Each main wheel of a 29 kg drone needs a hub, 40 a year in all, that carries a bonded solid tyre of 100 mm diameter on two sealed 608-2RS bearings (8 × 22 × 7 mm). The bearings' outer faces lie 22 mm apart on a fixed axle, with an 8 mm spacer between the inner rings; the tyre's bore is 60 mm, and from 7.5 mm either side of its middle it opens in a bevel to a recess 1.5 mm deep. Landings load the wheel with 430 N upward and about 200 N sideways at the tread, it spins at up to 3,500 rpm, and it meets water and grit.

The hub must hold two bearings in line and keep the tyre from creeping off sideways. Turning from 6061 bar suits such a round part; anodising follows, with both bearing seats masked, since a coat of 0.01 mm, half of it growing outward, would narrow them by 0.01 mm and double their press.

Both bearing seats are 21.99 mm, a light press, and 7 mm deep. The 8 mm shoulder between them matches the inner spacer, so tightening the axle screw does not load the balls sideways. A 19 mm bore through the shoulder leaves a 1.5 mm ledge that touches only the outer rings.

Lips rise 1.5 mm at both edges and fill the tyre's recesses, so side load reaches metal as well as glue.

A solid hub would be needlessly heavy. A ring-shaped pocket, 12 mm wide and 16 mm deep, is milled into the inner face and removes about 67 g. It leaves a 6 mm web and 3.5 mm walls at both rim and bearing seat.

The part in build123d (millimetres):

```python
"""Main hub."""

from functools import cache
from build123d import *

MAIN_HUB_D = 60
HUB_WIDTH = 22
HUB_LIP = 1.5
BEARING = (8, 22, 7)
HUB_POCKET = (41, 12, 16)  # in the inner face of a main hub: mean diameter, width, depth
CUT = Mode.SUBTRACT


def turned(profile):
    """A round piece from its half section of (radius, z) corners."""
    with BuildPart() as piece:
        with BuildSketch(Plane.XZ):
            Polygon(*profile, align=None)
        revolve(axis=Axis.Z)
    return piece.part


BEARING_SEAT = BEARING[1] - 0.01


def wheel_hub(d):
    """Two bearing seats with a shoulder between them, and a lip on each side of the tyre."""
    r, seat, half = d / 2, BEARING_SEAT / 2, HUB_WIDTH / 2
    side = [(r, half - 2 - HUB_LIP), (r + HUB_LIP, half - 2), (r + HUB_LIP, half - 0.5), (r + HUB_LIP - 0.5, half), (seat + 0.5, half), (seat, half - 0.5),
            (seat, half - BEARING[2]), (seat - 1.5, half - BEARING[2])]
    return turned([*side, *((radius, -z) for radius, z in side[::-1])])


@cache
def make_main_hub():
    d, width, depth = HUB_POCKET
    with BuildPart() as piece:
        add(wheel_hub(MAIN_HUB_D))
        with BuildSketch(Plane.XY.offset(-HUB_WIDTH / 2)):
            Circle((d + width) / 2)
            Circle((d - width) / 2, mode=CUT)
        extrude(amount=depth, mode=CUT)
    return piece.part


result = make_main_hub()
```
